Inside a robot joint, the motor shaft's front bearing must not move along its axis, and the gear's grease in front of it must not reach the motor behind. One part does both. Heights are measured forward from the bearing's front face.

- Bearing 25 × 37 × 7, whose width may be 0.12 mm under size. Only its outer ring may be touched.
- Thrust from the gear: 170 N, either way. A spring at the shaft's rear bearing adds 80 N, always forward.
- Aluminium housing: a 41 mm bore round the bearing's front, then a flat face at 1.85 mm, 85 across, which can be tapped. The tapped holes run through to the motor.
- Lip seal 28 × 35 × 4, running on a sleeve 28 mm in diameter.
- The gear's fixed ring begins at 5.5 mm.
- 3,000 a year.

The part must press on the bearing and not on the housing, even with the narrowest bearing. Its hub is 2 mm long while the housing's face stands 1.85 in front of the bearing, so 0.15 stays open under the flange. That covers the bearing's 0.12.

The hub is 40.88 across, so the 41 mm bore centres it and with it the seal. A ledge with a 34 mm bore bears on the outer 1.5 mm of the ring, and is also the floor behind the seal's 35 mm seat.

The whole is 5 thick, which leaves 0.5 to the gear. Screw heads can't stand out there, so four M2.5 screws are countersunk into the 3 mm flange, on a 52 mm circle. Thread locker seals them, since their holes in the housing open into the motor. Each carries (170 + 80) / 4 = 63 N of thrust. It is turned from 6061 bar, which keeps hub and seal seat concentric.

The model, in build123d:

```python
"""Large bearing retainer. Its axis is z, and forward is -z: the bearing's front face lies at z = -8, and this part's front at z = -13."""

from math import cos, radians, sin
from types import SimpleNamespace as Sizes
from typing import NamedTuple
from build123d import *

PILOT_PLAY = 0.12
LEAD = 0.4  # lead-in chamfer
PITCH = {2: 0.4, 2.5: 0.45, 3: 0.5, 4: 0.7, 5: 0.8, 6: 1, 8: 1, 10: 1, 12: 1, 15: 1, 20: 1.5, 22: 1}  # fine from M8 on
CLEAR = {2: 2.4, 2.5: 2.9, 3: 3.4, 4: 4.5, 5: 5.5, 6: 6.6}
SUNK_HEAD = {2.5: 5.6, 3: 6.72}  # ISO 10642
BOARD_Z, BOARD = 19, 1.6  # the drive board, above the carrier's deck
LARGE = Sizes(
    name="Large", rated=135, peak=207, speed=223,
    barrel=60, r=58, blend=4, front=-60.5, nose=-66, branch=70,
    crease_side=-29, crease_far=-52, crease_near=-64,
    edge=45.2, slant=15, top=80, cap_wall=2.5, cap_round=6, bead=7,
    recess=6, pilot=55.5, bolt=4, bolt_r=49.5, bolt_length=14, keyhole=8.6, locator=3, locator_length=10,
    well_r=17, rib_ring=41, rib=3.5, well_floor=48, room_r=55.4,
    bearing_r=53, race_r=39, race_rear=-47.5, roller=3.5, tilt=210, bearing_bolt=4, bearing_bolts=12, bearing_bolt_r=48, bearing_bolt_length=25,
    spigot_r=20, flange_bolt=5, flange_bolt_r=31, flange_bolt_length=12,
    gear=25, cup_z=-47, cup_r=31, boss_r=21, boss=3, cup_bore=10, cup_bolt=6, cup_bolts=8, cup_bolt_r=15, cup_bolt_length=12, cup_dowels=4,
    spline_r=42.5, spline=10, spline_flange=3, web=-13, spline_bolt=3,
    ball="6805", journal=12.5, ball_r=18.5, ball_w=7, preload=80, stub=11, shaft_r=14, nut_flats=27, nut_r=16,
    track_r=14, seal_r=17.5, retainer_r=30, retainer_bolt_r=26, web_boss_r=23,
    stator_r=43, gap_r=31, winding=4.5, stack=18, phase_r=35, phase_pitch=4.2, phase_wire=2, phase_notch=16,
    phase_angle=28, phase_off=0, poles="UVTW", rows=2, pegs=[(23.4, -6.3), (23.4, 6.3)], lead_drop=51, lead_notch=48.3,  # T: the winding's thermistor
    header_mouth=30, header=(20, 18), motor_plug=(10.4, 18, 9.6), plug_nose=9.2, header_rows=(7.3, 12.8), header_hole=1.8,  # Molex Mini-Fit Jr
    carrier_z=30, deck=40, carrier_r=54.5, carrier_bore=16, carrier_bolt=4, carrier_bolt_r=49, carrier_bolt_length=14,
    pin_r=28, ring_r=16, plate_r=38, spacer_r=33, clip=1.2, groove=10.5,  # DIN 471 22 x 1.2
    clutch=0.9, clutch_free=1.55, clutch_sheet=0.6, clutch_force=220, clutch_r=20, disc_r=19,
    post_r=50, post_angles=(45, 135, 225, 315), post=33, board_r=53, riser=52, terminal_pitch=5.08, terminal_depth=5,
    edge_power=(39, -6), edge_bus=(39, -17), centre_power=(-24, 3), centre_bus=(-16, -9),
)
WRIST = Sizes(
    name="Wrist", rated=14, peak=34, speed=237,
    barrel=38.5, r=37.5, blend=3, front=-41.5, nose=-47, branch=51,
    crease_side=-23, crease_far=-35, crease_near=-43,
    edge=33, slant=13, top=62, cap_wall=2, cap_round=2.5, bead=5.5,
    recess=4.5, pilot=35.5, bolt=3, bolt_r=30.5, bolt_length=12, keyhole=6.8, locator=2.5, locator_length=8,
    well_r=10, rib_ring=25, rib=2.6, well_floor=30.5, room_r=34.6,
    bearing_r=33.5, race_r=23.5, race_rear=-33.5, roller=2.1, tilt=70, bearing_bolt=3, bearing_bolts=8, bearing_bolt_r=29.5, bearing_bolt_length=18,
    spigot_r=13, flange_bolt=3, flange_bolt_r=19, flange_bolt_length=10,
    gear=14, cup_z=-33, cup_r=17.8, boss_r=12.5, boss=2.4, cup_bore=5.5, cup_bolt=4, cup_bolts=6, cup_bolt_r=9, cup_bolt_length=8, cup_dowels=0,
    spline_r=25, spline=6, spline_flange=2.5, web=-9.5, spline_bolt=2.5,
    ball="6803", journal=8.5, ball_r=13, ball_w=5, preload=50, stub=7.5, shaft_r=9.75, nut_flats=19, nut_r=11.5,
    track_r=10, seal_r=13, retainer_r=22, retainer_bolt_r=18, web_boss_r=15.5,
    stator_r=26, gap_r=15.5, winding=3.5, stack=12, phase_r=16.5, phase_pitch=3, phase_wire=1.4, phase_notch=10,
    phase_angle=0, phase_off=12, poles="UVW", rows=1, pegs=[(10.3, 0)], lead_drop=29.5, lead_notch=28,
    header_mouth=15, header=(9.9, 12.6), motor_plug=(7.6, 9.9, 4.4), plug_nose=6.4, header_rows=(4.32,), header_hole=1,  # Molex Micro-Fit 3.0
    carrier_z=22, deck=29, carrier_r=34, carrier_bore=11.5, carrier_bolt=3, carrier_bolt_r=30, carrier_bolt_length=10,
    pin_r=20, ring_r=12, plate_r=29, spacer_r=23, clip=1, groove=7.15,  # DIN 471 15 x 1
    clutch=0.5, clutch_free=0.9, clutch_sheet=0.35, clutch_force=60, clutch_r=13, disc_r=12.5,
    post_r=30, post_angles=(60, 180, 300), post=28, board_r=33, riser=32.6, terminal_pitch=3.5, terminal_depth=4.5,
    edge_power=(22.5, -0.5), edge_bus=(22, -8.5), centre_power=(-20, 2), centre_bus=(-13, -7),
)
RETAINER, RETAINER_FLANGE, RETAINER_HUB, SEAL_W, BALL_SHOULDER = 5, 3, 2, 4, 1.5
NIP = 0.15  # left under the retainer's flange, so that its hub bears on the narrowest ring that the bearing's tolerance allows
for s in (LARGE, WRIST):
    s.seat = s.branch - s.recess  # floor of the side face
    s.plate = s.recess + 0.5  # thickness of a keyhole plate
    s.face = s.front - 10 - s.recess  # face of the output flange, beyond a seam of 10
    s.race_z = s.nose - 0.5  # face of the output bearing's inner ring
    s.rim = s.edge + 2  # the cap's bead laps the housing by 2
    s.spigot_z = s.carrier_z - 2
    s.cam_z = s.web - s.spline - 0.5  # front of the wave generator
    s.cam_seat = s.web - 1
    s.journal_z = s.cam_seat + 0.5  # the shaft's step stays clear of the wave generator, which bears on the seal sleeve
    s.web_face = s.web + RETAINER_FLANGE + NIP
    s.ball_z = s.web + RETAINER  # front of the rotor's fixed bearing
    s.ball_seat = s.ball_z + s.ball_w
    s.bearing_seat = s.race_rear + s.spline_flange
    s.board_top = s.deck + BOARD_Z + BOARD
    s.socket_r = s.board_r - 7  # mouths of the sockets under the board's edge


class Holes(NamedTuple):
    """Equal holes in a face, whose normal points out of the metal."""
    name: str
    face: Plane
    points: list
    d: float
    depth: float
    kind: str = "drill"  # or tap, or ream
    through: bool = False
    counterbore: tuple = None  # diameter and depth
    countersink: float = 0
    pointed: bool = False  # it ends in the cone of a 118 degree drill

    @property
    def drilled(self):
        """Diameter and depth of the drill."""
        if self.kind == "tap":
            return self.d - PITCH[self.d], self.depth + (0 if self.through else 1.5 * PITCH[self.d] + 0.2)
        if self.kind == "ream":
            return round(self.d - 0.2, 1), self.depth + (0 if self.through else 0.6)
        return self.d, self.depth


def polar(r, angles):
    return [(r * cos(radians(a)), r * sin(radians(a))) for a in angles]


def circle_of(r, count, first=0):
    return polar(r, [first + 360 * k / count for k in range(count)])


def down(z):
    """A face that looks down; its y runs against the piece's."""
    return Plane((0, 0, z), (1, 0, 0), (0, 0, -1))


def chamfered(*corners):
    """An outline whose corners (r, z) may carry a chamfer as a third number."""
    points = []
    for k, corner in enumerate(corners):
        here = Vector(*corner[:2])
        neighbours = (corners[k - 1], corners[(k + 1) % len(corners)]) if len(corner) == 3 else ()
        points += [tuple(here + (Vector(*n[:2]) - here).normalized() * corner[2])[:2] for n in neighbours] or [corner]
    return points


def spin(profile, mode=Mode.ADD, on=Plane.XY):
    """Revolves an (r, z) outline about the normal of a plane."""
    with BuildSketch(Plane(on.origin, on.x_dir, -on.y_dir)) as section:
        Polygon(*profile, align=None)
    return revolve(section.sketch, Axis(on.origin, on.z_dir), mode=mode)


def drill(*patterns):
    """Cuts patterns of holes; threads are plain, at their major diameter."""
    for h in patterns:
        r, (pilot, deep) = h.d / 2, h.drilled
        mouth = [(r, 0)]
        if h.counterbore:
            mouth = [(h.counterbore[0] / 2, 0), (h.counterbore[0] / 2, -h.counterbore[1]), (r, -h.counterbore[1])]
        if h.countersink:
            mouth = [(h.countersink / 2, 0), (r, r - h.countersink / 2)]
        foot = [(pilot / 2, -h.depth), (pilot / 2, -deep)] if deep > h.depth else []
        cutter = spin([(0, 0), *mouth, (r, -h.depth), *foot, (0, -deep - 0.3 * pilot * h.pointed)], Mode.PRIVATE)
        with Locations(h.face), Locations(*h.points):
            add(cutter, mode=Mode.SUBTRACT)


def round_piece(profile, *patterns):
    with BuildPart() as piece:
        spin(profile)
        drill(*patterns)
    return piece.part


def retainer_profile(s):
    """Its hub clamps the fixed bearing's outer ring on the housing's shoulder, and holds the lip seal."""
    hub, ledge, back = s.ball_r + RETAINER_HUB - PILOT_PLAY / 2, s.ball_r - BALL_SHOULDER, s.web + RETAINER_FLANGE
    return chamfered((s.seal_r, s.web, LEAD), (s.retainer_r, s.web), (s.retainer_r, back, 0.3), (hub, back), (hub, s.ball_z, LEAD),
                     (ledge, s.ball_z), (ledge, s.web + SEAL_W), (s.seal_r, s.web + SEAL_W))


def retainer_holes(s):
    return Holes("retainer screws", down(s.web), circle_of(s.retainer_bolt_r, 4), CLEAR[2.5], RETAINER_FLANGE, through=True, countersink=SUNK_HEAD[2.5])


s = LARGE

result = round_piece(retainer_profile(s), retainer_holes(s))
```
